Someone who stands on the rear deck of a rice transplanter to load seedlings needs a rail to hold while the machine sways. Two upright posts of 25 mm square steel tube stand ready, their centres 1,984 mm apart, with level tops 1,722 mm above the ground. The part spans from one to the other and ties their tops together. It must take 300 N from a hand anywhere along it, downward or sideways, and be easy to grip with wet gloves. The machine is stored outdoors. 200 a year.

A straight rail on two level posts needs no bends, so I saw it from square tube and weld it on top of them. The 25 mm size matches the posts, which makes flush joints, and a gloved hand closes round it.

The worst pull is in the middle. Taken as resting freely on the posts, the bar sees 300 x 1,984 / 4 = 149 N m. With a 1.5 mm wall its modulus is 1,042 mm³, so the stress is 143 MPa. S235 carries that with a factor of 1.6, and the welded ends add some margin. It gives by up to 18 mm, which is acceptable for a handhold but not for a barrier that must stop a fall.

The length is 2,009 mm, so the ends finish flush with the posts' outer faces. The bar has no holes. An open end lets in rain, which rusts the tube from inside, and its sawn edges can catch a sleeve or cut a hand. I therefore have each end deburred and, after painting, closed with a ribbed plastic plug for 25 mm square tube with a 1.5 mm wall.

On the posts as they stand, the rail sits too low. The deck is 1,100 mm above the ground and the bar's top 1,747 mm, which leaves 647 mm above the loader's feet: an adult must stoop to hold it, and can topple over it. I therefore ask the posts' designer to make them 300 mm longer, with their tops 2,022 mm above the ground, which puts the bar's top 947 mm above the deck. Their 2 mm tube is too weak for that: 300 N pushing rearward over one post, 1.0 m above its upper bolt, makes 300 N m there. The 14 mm hole for the bolt's sleeve leaves a modulus of 714 mm³, so the stress without help from the sleeve is 420 MPa, and S355 yields at 355. The longer posts must therefore be solid 25 mm square bar of S355 with plain 9 mm bolt holes, which has 1,667 mm³ at the bolt and sees 180 MPa. The bar itself stays the same, and at that height it clears the raised seedling platform behind it by 137 mm. It must not be welded to the short posts, which leave it too low. The model below holds only the bar.

The part in build123d (millimetres):

```python
"""Hand bar, drawn upright: its length runs along z from 0, and on the machine it lies level."""

import math
from collections import namedtuple
from build123d import *

ADD, CUT, KEEP = Mode.ADD, Mode.SUBTRACT, Mode.INTERSECT


def sin(a):
    return math.sin(math.radians(a))


def tan(a):
    return math.tan(math.radians(a))


Bar = namedtuple("Bar", "shape size length mitres holes", defaults=((0, 0), ()))
HAND_X = 992
HAND_BAR = Bar("box", (25, 25, 1.5), 2 * HAND_X + 25)  # both ends are deburred and, after painting, plugged


def rounded(corners, radii, closed):
    """Lines and arcs through corner points."""
    points, edges, ends = [Vector(c) for c in corners], [], []
    for k, (p, r) in enumerate(zip(points, radii)):
        if not r or not closed and k in (0, len(points) - 1):
            ends.append((p, None, p))
            continue
        a, b = (points[k - 1] - p).normalized(), (points[(k + 1) % len(points)] - p).normalized()
        half = a.get_angle(b) / 2
        ends.append((p + a * (r / tan(half)), p + (a + b).normalized() * (r / sin(half) - r), p + b * (r / tan(half))))
    for k, (first, middle, last) in enumerate(ends):
        if middle is not None:
            edges.append(Edge.make_three_point_arc(first, middle, last))
        ahead = ends[(k + 1) % len(ends)][0]
        if (closed or k < len(ends) - 1) and (ahead - last).length > 1e-6:
            edges.append(Edge.make_line(last, ahead))
    return edges


def outline(corners, r=0):
    """A sketch through (x, y) or (x, y, radius) corners."""
    return Face(Wire(rounded([c[:2] for c in corners], [c[2] if len(c) > 2 else r for c in corners], True)))


def slab(sketch, z0, z1, on=Plane.XY, mode=ADD):
    extrude(on.offset(z0) * sketch, z1 - z0, dir=on.z_dir, mode=mode)


def turn(profile, spots=((0, 0),), on=Plane.XY, mode=ADD):
    """Revolves (radius, z) corners about each spot."""
    solid = Solid.revolve(Plane.XZ * outline(profile), 360, Axis.Z)
    add([on.location * Pos(x, y) * solid for x, y in spots], mode=mode)


def rod(d, z0, z1, spots=((0, 0),), on=Plane.XY, mode=ADD):
    turn([(0, z0), (d / 2, z0), (d / 2, z1), (0, z1)], spots, on, mode)


def bore(d, z0, z1, spots=((0, 0),), on=Plane.XY):
    rod(d, z0, z1, spots, on, CUT)


bar = HAND_BAR

with BuildPart() as part:
    w, over = bar.size[0], 2 * bar.size[0]
    with BuildSketch(Plane.XY.offset(-over)):
        if bar.shape == "box":
            h, wall = bar.size[1:]
            RectangleRounded(w, h, wall)
            Rectangle(w - 2 * wall, h - 2 * wall, mode=CUT)
        elif bar.shape == "hex":
            RegularPolygon(w / 2, 6, major_radius=False)
        else:
            Circle(w / 2)
            if bar.shape == "tube":
                Circle(w / 2 - bar.size[1], mode=CUT)
    extrude(amount=bar.length + 2 * over)
    first, last = (w * tan(m) for m in bar.mitres)
    slab(outline([(-w, -first), (w, first), (w, bar.length + last), (-w, bar.length - last)]), -100, 100, Plane.XZ, KEEP)
    for d, z, axis, offset, depth in bar.holes:
        skin = bar.size[axis == "Y" and bar.shape == "box"] / 2
        bore(d, skin + 5, skin - (depth or 200), [(offset, z)], Plane.YZ if axis == "X" else Plane.XZ)

result = part.part
```
